Between the hot deck of a table grill and the wires below it, something must turn the heat back. It hangs under two plastic carriers whose undersides are z = 0, clamped by M3 screws at (±6.5, ±90) from the unit's middle; the carriers' 6.5 mm legs pass down at (±40, ±90), and their webs limit the room to y = ±96.5. The deck is 9.5 mm above and the plastic floor 10 mm below, in a well 200 mm wide; a ridge on that floor, 28 mm wide along y = 0, rises to z = -5.4. Live heater tabs come down to z = -2 at (±7, 60), and an earth blade to z = -5 at (0, 32). A thermal fuse is riveted on below with a 3 mm rivet at (0, -50). Two per grill make 120,000 a year.

The shield carries almost nothing, so it can be thin: bright aluminium 3003-H14, 0.5 mm, which reflects heat and spreads hot spots. It is stamped in a progressive die.

It covers 180 x 191 mm, which leaves 1 mm to the carriers' webs. Two edges are folded down 4.5 mm to stiffen the sheet; the folds still clear the floor by about 6 mm and the ridge by 0.9 mm.

One window, 28 x 42 mm, lets the heater tabs and the earth blade through, with more than 5 mm of air round the bare tabs. The rest stays closed over the wires.

The holes for the legs are 8 mm, so the hot sheet doesn't touch them. They also serve as pilots in the die. The screws get 3.4 mm holes and the fuse's rivet 3.2 mm.

CAD program (CadQuery, mm):

```python
"""Heat shield. Here z = 0 is the underside of the flat sheet; the carriers' undersides, the brief's z = 0, are at z = SHIELD_T."""

import cadquery as cq

CARRIER_Y = 90
CARRIER_LEG = 40
SHIELD_L, SHIELD_W, SHIELD_T, SHIELD_R, SHIELD_LEG = 180, 191, 0.5, 1, 4.5
SHIELD_WINDOW, SHIELD_WINDOW_Y, SHIELD_CLEAR = (28, 42), 47, 8
POST_SCREW = (6.5, CARRIER_Y)
M3_CLEAR = 3.4
RIVET_HOLE = 3.2
FUSE_RIVET = -50


def pair(x, y):
    return [(x, -y), (x, y)]


def four(x, y):
    return pair(-x, y) + pair(x, y)


def bent_block(length, height, r):
    """Block across the full width, standing on the ends of the legs, with its two long top edges rounded."""
    return (
        cq.Workplane("XY", origin=(0, 0, SHIELD_T - SHIELD_LEG))
        .box(length, SHIELD_W, height, centered=(True, True, False))
        .edges("|Y and >Z")
        .fillet(r)
    )


CARRIER_LEGS = four(CARRIER_LEG, CARRIER_Y)
SHIELD_HOLES = [(four(*POST_SCREW), M3_CLEAR), (CARRIER_LEGS, SHIELD_CLEAR), ([(0, FUSE_RIVET)], RIVET_HOLE)]

part = bent_block(SHIELD_L, SHIELD_LEG, SHIELD_R + SHIELD_T).cut(
    bent_block(SHIELD_L - 2 * SHIELD_T, SHIELD_LEG - SHIELD_T, SHIELD_R)
)

window = (
    cq.Workplane("XY")
    .center(0, SHIELD_WINDOW_Y)
    .rect(*SHIELD_WINDOW)
    .extrude(SHIELD_T)
    .edges("|Z")
    .fillet(4)
)
part = part.cut(window)

for points, d in SHIELD_HOLES:
    part = part.cut(cq.Workplane("XY").pushPoints(points).circle(d / 2).extrude(SHIELD_T))

result = part
```
